- Job: the long horizontal member at the top of a drinks kiosk's welded frame, under a removable roof.
- Datum: the middle of its length, on its top face.
- Each end meets a 40 mm square steel corner post, to be welded. The posts' facing sides are 860 mm from the datum, left and right, and their tops are level with it. The rear one of the two rails also rests on two more such posts, centred 630 mm each side of the datum.
- The 2 mm roof sheet lies on the top face. Two M6 screws hold it, 600 mm each side of the datum on the centreline. They are driven from above, and the roof comes off for service.
- Load: half of a 140 kg roof, about 700 N, spread along the length.
- Indoors, with some steam.
- 400 a year.

The rail has to match 40 mm posts and carry 700 N over 1,720 mm, so I take the same 40 x 40 x 3 mm square tube in S235 and saw it square to 1,720 mm. Treated as simply supported, it sees 700 x 1.72 / 8 = 150 Nm. With a section modulus of about 4,700 mm³ that is 32 MPa, far below the steel's 235 MPa yield.

The roof screws need threads that can be reached only from above, and a 3 mm wall is thin for an M6 thread. I drill two 9 mm holes for rivet nuts through the top wall only, 600 mm each side of the middle. The lower wall stays whole. The tube is powder-coated with the welded frame.

CAD program (build123d, mm):

```python
"""Long top rail. The origin is at the middle of its length on the tube's axis, 20 mm below the brief's datum."""

from functools import cache
from build123d import *

UP = (0, 0, 1)
CUT = Mode.SUBTRACT


def grid(xs, ys):
    return [(x, y) for x in xs for y in ys]


def both(v, middle=0):
    return (middle - v, middle + v)


def seats(way, level, points):
    """Where screw heads bear: they look along way, from that level on its axis; the points give the other two coordinates."""
    axis = [abs(v) for v in way].index(1)
    return [Plane((*p[:axis], level, *p[axis:]), z_dir=way).location for p in map(tuple, points)]


def seen_from(place, outer):
    return [place.inverse() * q for q in outer]


RIVET_NUT = {5: (7, 11), 6: (9, 14)}
WIDTH = 1800
DEPTH = 1300
HEIGHT = 2180
SHEET = 2
TUBE = 40
TUBE_WALL = 3
FRAME_TOP = HEIGHT - SHEET
POST_X, POST_Y = (WIDTH - TUBE) / 2, (DEPTH - TUBE) / 2
SPAN_X = WIDTH - 2 * TUBE
ROOF_SCREWS = seats(UP, HEIGHT, grid(both(600), both(POST_Y)) + grid(both(POST_X), both(400)))


def holes(places, d, depth, above=0):
    with Locations(*[p * Pos(0, 0, (above - depth) / 2) for p in places]):
        Cylinder(d / 2, depth + above, mode=CUT)


def box_tube(w, h, wall, length):
    """Rectangular tube along x, about its middle."""
    with BuildSketch(Plane.YZ) as section:
        RectangleRounded(w, h, 1.5 * wall)
        RectangleRounded(w - 2 * wall, h - 2 * wall, 0.5 * wall, mode=CUT)
    extrude(section.sketch, length / 2, both=True)


def frame_tube(length, places=(), d=0, depth=10):
    with BuildPart() as tube:
        box_tube(TUBE, TUBE, TUBE_WALL, length)
        if places:
            holes(places, d, depth)
    return tube.part


@cache
def make_long_top_rail():
    return frame_tube(SPAN_X, seen_from(Pos(0, POST_Y, FRAME_TOP - TUBE / 2), ROOF_SCREWS[1:4:2]), RIVET_NUT[6][0])


result = make_long_top_rail()
```
